Slime with lumps of coal and stone falls into a pump whose pipe has an 80 mm bore. Design the floor of the basket that catches the lumps; an operator rakes them out from above. The basket's side plates have their inner faces 227 mm from the centre plane, and its end plates are 404 mm apart. Below runs a swing axis on the centre plane, about which an arm of 80 mm radius turns. At the sides the floor may reach 25 mm below that axis. It must pass 30 m³/h and bear falling stones. 40 a year.

A flat floor would let lumps lie on the slots and blind them. I fold the plate into a ridge at 30° each way, so lumps slide to the sides and the middle stays open. The ridge also makes room for the arm: the undersides of its slopes would meet 108 above the axis, so they clear the arm by 108 cos 30° − 80 = 13.5.

The slots are 26 × 68, a third of the pipe's bore in width. Their diagonal is 73, so a flat stone that slips through still fits the pipe's bore, though a long one that drops through on end can jam in a bend. There are 66 of them, or about 0.115 m². At 30 m³/h the slime moves through at only 0.07 m/s.

The floor is no guard, though: fingers and a rake's tines pass the slots, and the arm turns only 13.5 below them. Slots narrow enough to stop a finger would blind, so I ask the hopper's designer for a sign on the outside of each side wall, 200 × 140 in 1 mm stainless steel, glued on above the wall's bend, where the operator sees it before raking. It says: switch off, padlock the isolator and let the oil pressure fall to zero before raking or reaching in. The machine mustn't be used without both signs.

The plate is 6 mm S355, with 10 mm bars between the slots. All slots are laser cut in the flat and stay about 12 clear of the single bend, so it folds evenly.

CAD program (CadQuery, mm):

```python
"""Grate."""

from math import cos, degrees, radians, sin, tan
import cadquery as cq

SIDES = (-1, 1)  # right, left
PIVOT_Z = 600
TROUGH_Y = 245
HOPPER_FRONT = 1088
THROAT_X = 658

GRATE_REAR = THROAT_X + 14
GRATE_T, GRATE_BEND, GRATE_SLOT, GRATE_BAR, GRATE_ROWS, GRATE_SLOPE = 6, 10, (26, 68), 10, 11, 30
GRATE_LONG = HOPPER_FRONT - GRATE_REAR - 2 * GRATE_T
BASKET_Y, RIDGE_Z = TROUGH_Y - 12, PIVOT_Z + 108  # the ridge's underside clears the swing arm
EAVES_Y = BASKET_Y - GRATE_T - GRATE_T * sin(radians(GRATE_SLOPE))
EAVES_Z = RIDGE_Z - EAVES_Y * tan(radians(GRATE_SLOPE))


def grate_slots(face, count):
    """They are a third of the pipe's bore wide, and their diagonal passes the pipe."""
    pitch_x, pitch_y = [size + GRATE_BAR for size in GRATE_SLOT]
    slots = (
        cq.Sketch()
        .rarray(pitch_x, pitch_y, GRATE_ROWS, count)
        .rect(*GRATE_SLOT)
        .reset()
        .vertices()
        .fillet(5)
    )
    return cq.Workplane(face).placeSketch(slots).extrude(GRATE_T + 1, both=True)


def make_grate():
    """The floor of a basket. Lumps slide off its ridge, and are raked out.
    x runs along the swing axis, which lies at y = 0 and z = 600, and starts from the middle of the floor's length."""
    slope = radians(GRATE_SLOPE)
    top_y, top_z = EAVES_Y + GRATE_T * sin(slope), EAVES_Z + GRATE_T * cos(slope)
    grate = (
        cq.Workplane("YZ")
        .polyline([
            (-EAVES_Y, EAVES_Z),
            (0, RIDGE_Z),
            (EAVES_Y, EAVES_Z),
            (top_y, top_z),
            (0, RIDGE_Z + GRATE_T / cos(slope)),
            (-top_y, top_z),
        ])
        .close()
        .extrude(GRATE_LONG / 2, both=True)
    )
    grate = grate.edges(cq.selectors.NearestToPointSelector((0, 0, RIDGE_Z))).fillet(GRATE_BEND)
    grate = grate.edges("|X").edges(">Z").fillet(GRATE_BEND + GRATE_T)
    for side in SIDES:
        face = cq.Plane(
            origin=(0, side * EAVES_Y / 2, (RIDGE_Z + EAVES_Z) / 2),
            xDir=(1, 0, 0),
            normal=(0, side * sin(slope), cos(slope)),
        )
        grate = grate.cut(grate_slots(face, 3))
    return grate


result = make_grate()
```
